- Third shaft of a 64:1 wheel drive: it takes torque from a pressed-on gear and passes it to the axle's gear at 4:1.
- Distances run inward from the gear case's joint face.
- Bearings at both ends: 8 mm bore, 6 mm wide, inner rings 11.5 mm across. Their facing sides are at 0 and 24 mm.
- The axle's gear has 72 teeth of module 1, is 8 mm wide, lies from 14 to 22 mm, and is 45 mm away between centres.
- The pressed-on gear has an 11 mm bore and is 9 mm long over its hub; it sits from 4.5 to 13.5 mm, hub inward.
- Torque 0.5 N m continuous, 1 N m peak, at about 530 rpm, in grease.
- Eight a year.

A 4:1 step to 72 teeth needs 18 teeth. At module 1 that pinion is 15.5 mm across its roots, thick enough to be cut on the shaft itself, which saves one fit. So the blank is turned from C45 at both ends and the pinion hobbed on it. The teeth are 9 mm long and overlap the 8 mm gear by 0.5 mm at each end.

The pinion's end face, at 13.5 mm, is the stop for the pressed-on gear. Its seat is 11.03 mm for the 11 mm bore. At a friction of 0.12, 1 N m needs only about 5 MPa of grip there, so no key is cut.

The same 11.03 mm diameter forms the shoulders for both bearings, 24 mm apart. It is smaller than the 11.5 mm inner rings, so it can't rub on the outer ones. The journals are 8.006 mm for a press fit, and 5.7 mm long, so they end 0.3 mm inside the bearings' outer faces.

The part in build123d (millimetres):

```python
"""Slow layshaft. The gear case's joint face is z = 0, and inward is -z."""

from math import acos, cos, degrees, radians, sin, tan
from build123d import *

Z = Vector(0, 0, 1)


def polar(r, angle, centre=(0, 0)):
    return centre[0] + r * cos(radians(angle)), centre[1] + r * sin(radians(angle))


LEAD_IN = 0.5
PINION_TEETH = 18
BACKLASH = 0.06
MODULE_3 = 1
CASE_DEPTH = 24
LAY_D = 8
LAY_BEARING_W = 6
JOURNAL_OVER = 0.006
GEAR_SEAT = 11
GEAR_GRIP = 0.03
SLOW_PINION = (-22.5, -13.5)


def shape(corners, plane=Plane.XY):
    """A closed outline through (x, y) or (x, y, radius)."""
    with BuildSketch(plane) as sketch:
        Polygon(*[c[:2] for c in corners], align=None)
        for c in corners:
            if len(c) > 2:
                fillet(sketch.vertices().sort_by_distance((c[0], c[1], 0))[0], c[2])
    return sketch.sketch


def turned(profile, mode=Mode.ADD):
    """A ring or shaft about z from its (radius, z) corners."""
    revolve(shape(profile, Plane.XZ), Axis.Z, mode=mode)


def shaft_profile(steps, z, c=LEAD_IN):
    """The outside of a turned piece from z on: steps of (diameter, end), with both ends chamfered."""
    corners = []
    for d, end in steps:
        corners += [(d / 2, z), (d / 2, end)]
        z = end
    (r0, z0), (r1, z1) = corners[0], corners[-1]
    return [(r0 - c, z0), (r0, z0 + c), *corners[1:-1], (r1, z1 - c), (r1 - c, z1)] if c else corners


def solid(profile):
    return [(0, profile[0][1]), *profile, (0, profile[-1][1])]


def toothed(module, teeth, z):
    """A 20 degree involute spur gear's outline, with a tooth on +x."""
    pitch = module * teeth / 2
    base, root, tip = pitch * cos(radians(20)), pitch - 1.25 * module, pitch + module
    involute = lambda r: degrees(tan(acos(base / r)) - acos(base / r))
    half = lambda r: 90 / teeth - degrees(BACKLASH / 2 / pitch) + involute(pitch) - involute(max(r, base))
    low = max(base, root)
    flank = (low, (2 * low + tip) / 3, tip)
    edges = []
    for k in range(teeth):
        a, step = 360 * k / teeth, 360 / teeth
        rise, fall = [polar(r, a - half(r)) for r in flank], [polar(r, a + half(r)) for r in reversed(flank)]
        edges += [Edge.make_three_point_arc(*rise), Edge.make_three_point_arc(rise[-1], polar(tip, a), fall[0]), Edge.make_three_point_arc(*fall),
                  Edge.make_three_point_arc(polar(root, a + half(root)), polar(root, a + step / 2), polar(root, a + step - half(root)))]
        if low > root:
            edges += [Edge.make_line(polar(root, a - half(root)), rise[0]), Edge.make_line(fall[-1], polar(root, a + half(root)))]
    with BuildSketch(Plane.XY.offset(z)) as sketch:
        add(Face(Wire(edges)))
    return sketch.sketch


def layshaft_profile(pinion, d):
    journal, seat, end = LAY_D + JOURNAL_OVER, GEAR_SEAT + GEAR_GRIP, LAY_BEARING_W - 0.3
    return shaft_profile([(journal, -CASE_DEPTH), (seat, pinion[0]), (d, pinion[1]), (seat, 0), (journal, end)], -CASE_DEPTH - end)


module = MODULE_3
pinion = SLOW_PINION

with BuildPart() as part:
    turned(solid(layshaft_profile(pinion, GEAR_SEAT + 1)))
    extrude(toothed(module, PINION_TEETH, pinion[0]), pinion[1] - pinion[0], Z)

result = part.part
```
